An isolation table floats on four air springs. Each spring stands on a hollow column that hangs on wires and sways inside a leg. Design that column; 600 a year are needed.

Heights count from its lower seat.

- Below: a spigot of 48.36 mm, 10 mm long, inside a 52 mm shoulder. This joint is permanent.
- Above: an equal spigot under a flat shoulder at 323 mm. The air spring must lift out for service.
- Load: 1.94 kN straight down at the worst leg.
- Sway: 6 mm every way, then a stop against a fixed 62.8 mm opening at 311 to 317 mm.
- A damper's arm joins from one side at 236 mm, through a rubber grommet made for a 6 mm hole in sheet up to 1.5 mm. Its screw has a 7 mm head and goes in from inside the column, turned by a straight key.
- A 6 mm air hose runs up the middle.
- Dry indoor air.

The opening sets the outside: 62.8 less twice 6 mm of sway gives 50.8 mm. The spigots set the inside. With a 1.07 mm wall the bore is 48.66 mm, which leaves 0.3 mm on the diameter for adhesive below and for a free lift-out above.

That thin wall is enough. At the height of the two side holes about 152 mm² of section remains, and 1940 N / 152 mm² = 13 MPa.

I use drawn stainless 304 tube. It needs no paint, which would eat into the 0.3 mm clearance. Both ends are faced square on the lathe to a length of 323 mm, because the load passes from shoulder to shoulder through the end faces and a slanted end would tip the air spring.

Two holes are drilled at 236 mm. The 6 mm one holds the grommet. The 8 mm one, directly opposite, lets the screw's 7 mm head and its straight key in, in line with the grommet.

The part in CadQuery (millimetres):

```python
"""Pendulum tube."""

import cadquery as cq

PISTON_TOP = 690
SKIRT = 18
PIVOT_H = 343
WIRE_FOOT = PISTON_TOP - PIVOT_H
TUBE_D = 50.8
TUBE_T = 1.07
TUBE_Z = WIRE_FOOT + 2
TUBE_L = PISTON_TOP - SKIRT - TUBE_Z
DASH_Z = 585
GROMMET_HOLE = 6
ACCESS_D = 8


def ring(d, bore, h):
    return cq.Workplane("XY").circle(d / 2).circle(bore / 2).extrude(h)


tube = ring(TUBE_D, TUBE_D - 2 * TUBE_T, TUBE_L)
for side, d in ((1, GROMMET_HOLE), (-1, ACCESS_D)):  # the arm's screw and its key go in opposite the grommet
    tube = tube.cut(
        cq.Workplane("YZ", origin=(0, 0, DASH_Z - TUBE_Z)).circle(d / 2).extrude(side * TUBE_D)
    )

result = tube
```
